Fluff and crumbs should be stopped before they reach the fine filter of a robot vacuum, by a first layer that people can brush clean. It lies on the floor of the filter frame, which measures 110.8 by 42.8 mm there with a 0.7 mm radius where floor and walls meet; from the frame's middle, four windows of 22 by 34 mm are centred at 12.5 and 37.5 mm to either side. A sponge rests on top, air comes up through the windows, and if the layer clogs the fan can pull on it with 2,700 Pa. A year's production takes 50,000.

I use a woven fabric 0.5 mm thick, cut flat on a steel-rule die. A moulded grid fine enough to stop fluff would be hard to fill and would block more of the windows.

If a window clogs, the pull on it is 0.0027 x 22 x 34 = 2 N. The sponge above and the glue round the window share that, so the cloth needs no frame of its own.

The size comes from the corner radius. At 109.4 by 41.4 mm the mesh stops 0.7 mm short of each wall, so its edge lies flat and doesn't climb the rounded corner and leave a gap. It still overlaps the windows by 6.2 mm at the ends and 3.7 mm along the sides, which is enough to glue it down.

CAD program (build123d, mm):

```python
"""Filter mesh."""

from build123d import *

FILTER_X = 57
FILTER_Y = (62.6, 108.6)
FILTER_SIZE = (2 * FILTER_X, FILTER_Y[1] - FILTER_Y[0])
MESH_T = 0.5
FILTER_COVE = 0.7
LAYER = (FILTER_SIZE[0] - 3.2, FILTER_SIZE[1] - 3.2, 1.2)
MESH = (LAYER[0] - 2 * FILTER_COVE, LAYER[1] - 2 * FILTER_COVE, LAYER[2])  # lies flat inside the frame's rounded corners


def filter_layer(long, wide, radius, thickness):
    with BuildPart() as layer:
        with BuildSketch():
            RectangleRounded(long, wide, radius)
        extrude(amount=thickness)
    return layer.part


result = filter_layer(*MESH, MESH_T)
```
